- Takes the push of a hydraulic cylinder into one jaw of a grapple, and pulls two links that move the other jaw.
- Measured from mid-length, alike on both sides, the pin passes through 35 mm bores: the rod eye's bronze bush from 26 to 66 mm, a link's bush from 67 to 107, and the jaw from 109 to 148.5.
- The rod pushes with 62 kN. If this jaw alone meets an obstacle, the jaw's two bores take all of it.
- The eyes swing on the pin; the pin must not turn or creep in the jaw.
- On the jaw's rear face a welded block, 12 mm thick, has a straight edge 20.5 mm from the pin's axis.
- Mud and grease. It must come out to the rear after years of rust.
- 150 a year.

Bending decides the material. Half the push, 31 kN, acts 46 mm from the middle, and the jaw answers at about 129 mm: 31.15 × 83 = 2.6 kN m. On a 34.92 mm shank that is 620 MPa, so I take 42CrMo4, quenched and tempered to a yield of about 750. The shank is induction hardened and ground for the bushes, with 0.08 mm of play.

The 50 mm head has a flat 20 mm from the axis. It meets the block's edge after half a millimetre, and stops the pin from turning. At the front an M30 × 1.5 end stands 14 mm out of the jaw for a self-locking nut. A 1 mm undercut below the head lets the grinding wheel run out and the head sit flat. For the rusted pin there is an M12 thread in the head, 19 mm deep, for a slide hammer.

The model, in build123d:

```python
"""Drive pin. z = 0 is under the head, on the jaw's rear face; the shank runs toward -Z, and the middle of the jaw is at z = -148.5."""

from math import radians, tan
from build123d import *

PITCH = {5: 0.8, 6: 1, 8: 1.25, 10: 1.5, 12: 1.75, 16: 2}
PORT_D = 16.66
PORT_CORE = 15.25
CARBIDE_POINT = 140
EDGE = 1
PIN_BORE, PIN_PLAY = 35, 0.08
PIN_D = PIN_BORE - PIN_PLAY
PIN_HEAD_D, PIN_HEAD_H, PIN_FLAT = 50, 8, 20
PIN_UNDERCUT = 1  # radius of the groove under the head
PIN_THREAD = 30
PIN_RELIEF = 3
PIN_END = 14
PULLER_D, PULLER_TAP = 12, 19  # thread for a slide hammer
CLIP_D = 33
CLIP_W = 1.6
CLIP_END = 5
SIDE_GAP = 2  # between a welded jaw and each face that it slips over
SHIM_T = SIDE_GAP
TINE_T = 15
LEFT_PITCH, RIGHT_PITCH = 116, 141
LEFT_OUT, RIGHT_OUT = 1.5 * LEFT_PITCH + TINE_T / 2, RIGHT_PITCH + TINE_T / 2
PIVOT_BOSS_L = 12
DOWN = (Align.CENTER, Align.CENTER, Align.MAX)


def section(points):
    """Half a section through corners (diameter, z) or (diameter, z, fillet radius), to revolve about Z."""
    with BuildSketch(Plane.XZ) as sketch:
        with BuildLine():
            Polyline(*[(d / 2, z) for d, z, *_ in points], close=True)
        make_face()
        for d, z, radius in [corner for corner in points if len(corner) == 3]:
            fillet(sketch.vertices().sort_by_distance((d / 2, z, 0))[0], radius)
    return sketch.sketch


def band(inner, outer, z0, z1):
    return section([(inner, z0), (outer, z0), (outer, z1), (inner, z1)])


def outside(d, z0, z1, edge=EDGE):
    """A turned diameter with both edges chamfered."""
    return [(d - 2 * edge, z0), (d, z0 + edge), (d, z1 - edge), (d - 2 * edge, z1)]


def solid(profile):
    return section([(0, profile[0][1]), *profile, (0, profile[-1][1])])


def groove(size, d):
    middle, width, floor = size
    return band(min(floor, d), max(floor, d), middle - width / 2, middle + width / 2)


def core_size(d, pitch):
    return PORT_CORE if d == PORT_D else round(d - pitch - 0.001, 1)


def core_depth(depth, pitch):
    return depth + 2 * pitch


def drilled(d, depth, point=CARBIDE_POINT):
    """A blind hole with its drill point, down from the current locations."""
    tip = depth + d / 2 / tan(radians(point / 2))
    add(Solid.revolve(solid([(d, 1), (d, -depth), (0.01, -tip)]).face(), 360, Axis.Z), mode=Mode.SUBTRACT)


def tapped(d, depth, pitch=None):
    pitch = pitch or PITCH[d]
    Cylinder(d / 2, depth, align=DOWN, mode=Mode.SUBTRACT)
    drilled(core_size(d, pitch), core_depth(depth, pitch))


GRIPS = {"left_pivot_pin": 2 * LEFT_OUT, "right_pivot_pin": 2 * (RIGHT_OUT + PIVOT_BOSS_L), "drive_pin": 2 * RIGHT_OUT,
         "link_pin": LEFT_PITCH + TINE_T + SHIM_T}
PIN_HEAD = [(PIN_D, 0), *outside(PIN_HEAD_D, 0, PIN_HEAD_H, 0.5)]


def pin_profile(name):
    grip = GRIPS[name]
    if name == "link_pin":
        return [(PIN_D - 2, -grip - CLIP_END), (PIN_D, -grip - CLIP_END + 1), *PIN_HEAD]
    return [(PIN_THREAD - 2.4, -grip - PIN_END), (PIN_THREAD, -grip - PIN_END + 1.2), (PIN_THREAD, PIN_RELIEF - grip), (PIN_D - 2, PIN_RELIEF - grip),
            (PIN_D, PIN_RELIEF + 2 - grip), *PIN_HEAD]


def pin_groove(name):
    """The circlip groove of a link pin, or the thread relief of a long pin."""
    grip = GRIPS[name]
    return (-grip - 0.2 - CLIP_W / 2, CLIP_W, CLIP_D) if name == "link_pin" else (PIN_RELIEF / 2 - grip, PIN_RELIEF, PIN_THREAD - 2.4)


name = "drive_pin"

with BuildPart() as p:
    revolve(solid(pin_profile(name)))
    revolve(groove(pin_groove(name), PIN_HEAD_D), mode=Mode.SUBTRACT)
    with Locations((0, 0, -PIN_UNDERCUT)):
        Torus(PIN_D / 2, PIN_UNDERCUT, mode=Mode.SUBTRACT)
    split(bisect_by=Plane.YZ.offset(PIN_FLAT), keep=Keep.BOTTOM)
    with Locations((0, 0, PIN_HEAD_H)):
        tapped(PULLER_D, PULLER_TAP)

result = p.part
```
